Two electrical test heads must move together against two connectors 72 mm apart. This part carries them; we need 12 a year. The tester applies 100 V to check insulation, so the heads should be kept off earthed metal.

Datum is the centre of the top face of a miniature ball carriage that runs in y. It has M3 threads, 4 mm deep, at 15 mm spacing in y and 20 mm in x.

Each head is 10 mm wide, 44 mm long and 6 mm high. They sit at x -36 and 36, from y -15 to 29, with their undersides at z 14. Two M3 x 12 screws go down through each at y -8 and 8.

An air cylinder pushes towards +y with 39 N over 10 mm. Its M4 rod comes in at x 0, z 6.5, and its threaded end runs from y -15 to -7. The hall is dry.

Insulation decides the material. Phenolic laminate keeps the heads off the carriage and the cylinder, mills cleanly, and holds threads well enough for forces of this size.

The block is 88 x 30 x 25 mm. At each end I cut a seat down to z 14. The seat's inner wall stands at x 31, against the head's side, so it sets the 72 mm spacing while the screws are tightened. The seat is open outwards, and the head drops in from above.

Under each head 14 mm of laminate remain, enough for blind M3 threads that take 6 mm of screw. The rod's M4 thread is 10 mm deep for 8 mm of rod.

Two M3 x 20 screws, diagonally across the carriage, hold the block. Their heads are sunk 8 mm. The rod pushes about 11 mm below the test pins, so 39 N turns the block with only 0.4 N m.

The model, in OpenSCAD:

```openscad
// Probe holder.

$fn = 96;
eps = 0.01;

CLEARANCE = 3.4;    // M3
COUNTERBORE = 6.2;  // M3
CARRIAGE_H = 13;
CARRIAGE_THREAD = 3;
CARRIAGE_HOLES = [20, 15];  // MGN12C, along x and y

NEST_PITCH = 72;
FLOOR_Z = 89;
PROBE_STAND_TOP = 62;
PROBE_HOLDER_Z = PROBE_STAND_TOP + CARRIAGE_H;
PROBE_HOLDER = [88, 30, 100 - PROBE_HOLDER_Z];
PROBE_HOLDER_GRIP = 20 - CARRIAGE_THREAD;
PROBE_WIDTH = 10;
PROBE_SCREW_Y = [-8, 8];
PROBE_SEAT_Z = FLOOR_Z - PROBE_HOLDER_Z;
PROBE_BODY_H = 15;
PROBE_POST_TOP = 74;
PROBE_ROD_Z = PROBE_POST_TOP + PROBE_BODY_H / 2 - PROBE_HOLDER_Z;

function pitch(d) = lookup(d, [[3, 0.5], [4, 0.7]]);

// A hole down from the origin, open at its mouth.
module bore(d, depth) {
    translate([0, 0, -depth])
        cylinder(d = d, h = depth + eps);
}

// A blind thread: tapped two pitches past the screw's tip, and drilled three more.
module thread(d, engaged) {
    depth = ceil(engaged + 2 * pitch(d) - 1e-6);
    bore(d, depth);
    bore(d - pitch(d), depth + ceil(3 * pitch(d)));
}

// A through hole, sunk for the head, which bears at height grip.
module clearance(grip) {
    translate([0, 0, -eps])
        cylinder(d = CLEARANCE, h = grip + 2 * eps);
    translate([0, 0, grip])
        cylinder(d = COUNTERBORE, h = 50);
}

// The step at the right-hand end that a probe lies on.
module probe_seat() {
    x0 = (NEST_PITCH - PROBE_WIDTH) / 2;
    translate([x0, -PROBE_HOLDER.y / 2 - eps, PROBE_SEAT_Z])
        cube([PROBE_HOLDER.x / 2 - x0 + eps,
              PROBE_HOLDER.y + 2 * eps,
              PROBE_HOLDER.z - PROBE_SEAT_Z + eps]);
}

difference() {
    translate([-PROBE_HOLDER.x / 2, -PROBE_HOLDER.y / 2, 0])
        cube(PROBE_HOLDER);

    probe_seat();
    mirror([1, 0, 0]) probe_seat();

    // Carriage screws, on one diagonal
    for (s = [-1, 1])
        translate([s * CARRIAGE_HOLES.x / 2, -s * CARRIAGE_HOLES.y / 2, 0])
            clearance(PROBE_HOLDER_GRIP);

    // Probe screws
    for (x = [-NEST_PITCH / 2, NEST_PITCH / 2], y = PROBE_SCREW_Y)
        translate([x, y, PROBE_SEAT_Z])
            thread(3, 6);

    // Rod end, in the front face
    translate([0, -PROBE_HOLDER.y / 2, PROBE_ROD_Z])
        rotate([90, 0, 0])
            thread(4, 8);
}
```
